A hospital delivery robot carries its cabinet tower on four uprights above a steel chassis. This is one of the two front uprights. Datum: centre of its foot, y forward, z up.

- Below: 4 mm steel plate, top at z = 0, with a 9 mm hole on the axis and a 4.2 mm hole 11.6 mm outboard and 11.6 mm behind it.
- Above: 6 mm aluminium deck, underside at z = 431, with the same two holes.
- In front: a bracket with two M5 screws on the centre line, at z = 249 and 291. Its height must be adjustable.
- A floor plate's edge passes in front at y = 18, z = 342 to 345.
- Load: up to 450 N along the upright and 40 N across its head.
- It must not turn when screws are tightened.
- 300 a year, for left and right alike.

The loads are small; what matters is square ends and a place for the bracket. I saw the upright from 30 x 30 slotted aluminium profile, 431 mm long. Its front face then lies at y = 15, 3 mm behind the floor plate.

Treated as a cantilever, it sees 40 N × 431 mm = 17 N m. The section's modulus is about 2,000 mm³, so that is 9 MPa. A plain tube would do as well, but it would need drilled and threaded holes for the bracket. Here an M5 nut slides in the 8 mm slot to any height.

The core hole is tapped M8, 18 mm deep, at both ends for the screws through the plates. The profile's 4 mm corner voids lie 11.6 mm from the axis both ways, in line with the second holes, so a spring pin in each end stops the upright from turning. No other machining is needed, and both ends are alike.

The model, in CadQuery:

```python
"""Pillar."""

import cadquery as cq

OPENING_Z = (476, 1059)
SIDES = (-1, 1)
PLATE_T = 6  # deck
CORE = {3: 2.5, 4: 3.3, 5: 4.2, 6: 5, 8: 6.8}  # tap drills; a tapped hole is drawn at its major diameter
FLOOR_Z = 39
PROFILE, PROFILE_LIP = 30, 2.1  # 30 x 30, slot 8
DECK_Z = OPENING_Z[0] - PLATE_T
PIN_D = 4


def grid(pitch, at=(0, 0)):
    """The four corners of a hole pattern."""
    return [(at[0] + a * pitch[0] / 2, at[1] + b * pitch[1] / 2) for a in SIDES for b in SIDES]


PROFILE_VOID_PITCH = 23.2
PROFILE_SLOT = [(4.1, PROFILE / 2), (4.1, PROFILE / 2 - PROFILE_LIP), (8.25, PROFILE / 2 - PROFILE_LIP), (8.25, 9.8), (4.45, 6)]  # half of one slot
PROFILE_SIDE = [(-x, y) for x, y in PROFILE_SLOT] + PROFILE_SLOT[::-1] + [(PROFILE / 2 - 1, PROFILE / 2), (PROFILE / 2, PROFILE / 2 - 1)]
PROFILE_OUTLINE = [p for turn in (lambda x, y: (x, y), lambda x, y: (y, -x), lambda x, y: (-x, -y), lambda x, y: (-y, x)) for p in (turn(*q) for q in PROFILE_SIDE)]
PROFILE_VOIDS, PROFILE_VOID_D, PROFILE_THREAD_L = grid([PROFILE_VOID_PITCH] * 2), PIN_D, 18
length = DECK_Z - FLOOR_Z

bar = (
    cq.Workplane("XY")
    .polyline(PROFILE_OUTLINE)
    .close()
    .pushPoints(PROFILE_VOIDS)
    .circle(PROFILE_VOID_D / 2)
    .moveTo(0, 0)
    .circle(CORE[8] / 2)
    .extrude(length)
)
for end in ("<Z", ">Z"):
    bar = bar.faces(end).workplane(origin=(0, 0, 0)).hole(8, PROFILE_THREAD_L)  # M8 at each end

result = bar
```
